- An insulating pull rod leaves the end of a live, tubular contact carrier in an SF6 breaker. This part closes the carrier round the rod, so that hot arc gas leaves by side windows instead.
- Seat: a round recess in the carrier's end, 100 across and 6 deep, with an 84 mm opening in its floor. A flat insulator with an 84 mm bore covers the recess and is screwed down.
- Rod: 32 high and 14 wide, with 2 mm chamfers. Measured from the recess's axis, its centre dips 0.4 mm and rises 6.1 mm during a stroke. It must never touch.
- On two of three poles the carrier is rolled 30°, while the rod stays upright.
- The rod is already in place; its free end is no larger than its shank.
- Short bursts of arc gas; 600 a year.

A metal edge could scratch the insulating rod if something shifted. PTFE wouldn't, and it withstands the bursts of arc gas. At 600 a year I rout it from 6 mm plate, with no mould.

The disc is 99 across in the 100 recess and as thick as the recess is deep, so the insulator holds it by its edge and it needs no screws. Being round, it can be turned until its slot stands upright, whatever the roll of the carrier.

The slot is 47 x 16 and central, so the disc clears the rod either way up. That leaves about 7.1 mm below the rod at its lowest, 1.4 mm above it at its highest and 1 mm at each side, with the disc central; its 0.5 mm of play in the recess can take that much off any one of them. About 300 mm² stays open, some 5% of the 84 mm opening. The slot can be closed all round, since the rod's free end passes through it.

The rod rises but hardly dips, so a 41 x 16 slot 3 mm above centre would do, and leave only about 200 mm² open. But such a disc can also go in upside down, and with the rod near the axis it still looks right. Its slot then ends 17.5 mm above the axis, and the rod, whose top rises to 22.1 mm, strikes it by 4.6 mm. The central slot is worth the extra 100 mm².

CAD program (OpenSCAD, mm):

```openscad
// Rod baffle. Clamped under the front insulator, it shuts the moving side carrier round the pull rod, so the hot exhaust leaves by the side windows. +x is up.

$fn = 180;

ROD_BAFFLE_D = 100;
ROD_BAFFLE_T = 6;
ROD_SLOT = [47, 16];  // central, so the disc clears the rod either way up

module rounded(size, r) {
    offset(r) offset(delta = -r) square(size, center = true);
}

linear_extrude(ROD_BAFFLE_T)
    difference() {
        circle(d = ROD_BAFFLE_D - 1);
        rounded(ROD_SLOT, 4);
    }
```
